When a motor slide runs home too fast, its front plate hits this piece, which must stand 35 mm out of a fixed block, give 2.8 mm against rubber and then stop dead. Measured back from the block's front face and up from the groove's floor, it slides in a groove 12 mm wide and 10.1 mm high, and from 8 mm back in a pocket 26 mm wide that reaches 8 mm below that floor; a rubber pad 20 mm wide waits 38 mm back, at heights -6 to 4 mm, and the solid step is the lowest 2 mm of the pocket. An M4 shoulder screw, 5 mm in diameter and 10 mm long under a 9 mm head, stands on the pocket's floor 18 mm back to keep the piece in; the pad's force reaches 3.8 kN on a strip 4.5 mm high along the top edge of the front end, and 120 are needed a year.

The piece is a plunger: a slim shank outside and a wide head inside that can't pass the pocket's front wall. The head is 30 mm long and 18 mm high, so it covers the whole pad and its lowest part meets the solid step.

At 3.8 kN the 4.5 mm contact strip carries about 71 MPa. It lies 2.75 mm off centre, so the 11.9 x 10 mm shank sees 32 MPa in compression and 53 MPa in bending. 6061 is enough. I mill the outline and slots from the top, then the step under the shank, and anodise it. Shank and head are each 0.1 mm narrower than their guides.

The screw's shoulder runs in a slot 5.4 mm wide and 2.8 mm longer than that, so it never takes the blow. A wider slot sinks its head and leaves 9.9 mm of metal under it. The 10 mm shoulder therefore holds the bar without clamping it. Radii of 3.2 mm join shank and head.

The part in build123d (millimetres):

```python
"""Stop bar. Its shank lies on z = 0. The pad holds its head against the pocket's front wall with 300 N, so the motor can home against it."""

from build123d import *

SHOULDER_D = 5
SHOULDER_L = 10
SHOULDER_HEAD = 9
BAR_W, BAR_H, BAR_OUT = 12, 10, 35
BAR_PLAY = 0.1
HEAD_X, HEAD_L, HEAD_W, HEAD_DROP, HEAD_R = 8, 30, 26, 8, 3.2  # each bar is a plunger, whose head slides in a pocket of the block
BAR_GIVE = 2.8
BAR_SCREW_X = 18
BAR_SCREW_PLAY = 0.2


def head_outline(give=0, play=0):
    """A stop bar's head from above, with x = 0 at the block's front face; with give, the room that it slides in."""
    with BuildSketch() as outline:
        with Locations((HEAD_X, 0)):
            RectangleRounded(HEAD_L + give, HEAD_W - play, HEAD_R, align=(Align.MIN, Align.CENTER))
    return outline.sketch


def bar_outline(give=0, play=0):
    """The head with the shank before it."""
    with BuildSketch() as outline:
        add(head_outline(give, play))
        with Locations((HEAD_X, 0)):
            Rectangle(HEAD_X + BAR_OUT, BAR_W - play, align=(Align.MAX, Align.CENTER))
        fillet([v for v in outline.vertices() if v.X > 0 and abs(v.Y) < BAR_W / 2 + 0.01], HEAD_R)
    return outline.sketch


def bar_slots():
    """(outline, depth below the bar's top): for the screw's head, and for its shoulder."""
    slots = []
    for d, deep in ((SHOULDER_HEAD + 1, BAR_H + HEAD_DROP - SHOULDER_L + BAR_PLAY), (SHOULDER_D + 2 * BAR_SCREW_PLAY, BAR_H + HEAD_DROP)):
        with BuildSketch() as slot:
            with Locations((BAR_SCREW_X - BAR_GIVE / 2, 0)):
                SlotCenterToCenter(BAR_GIVE, d)
        slots.append((slot.sketch, deep))
    return slots


with BuildPart() as bar:
    extrude(bar_outline(play=BAR_PLAY), amount=BAR_H)
    extrude(head_outline(play=BAR_PLAY), amount=-HEAD_DROP)
    for slot, deep in bar_slots():
        with BuildSketch(Plane.XY.offset(BAR_H)):
            add(slot)
        extrude(amount=-deep, mode=Mode.SUBTRACT)

result = bar.part
```
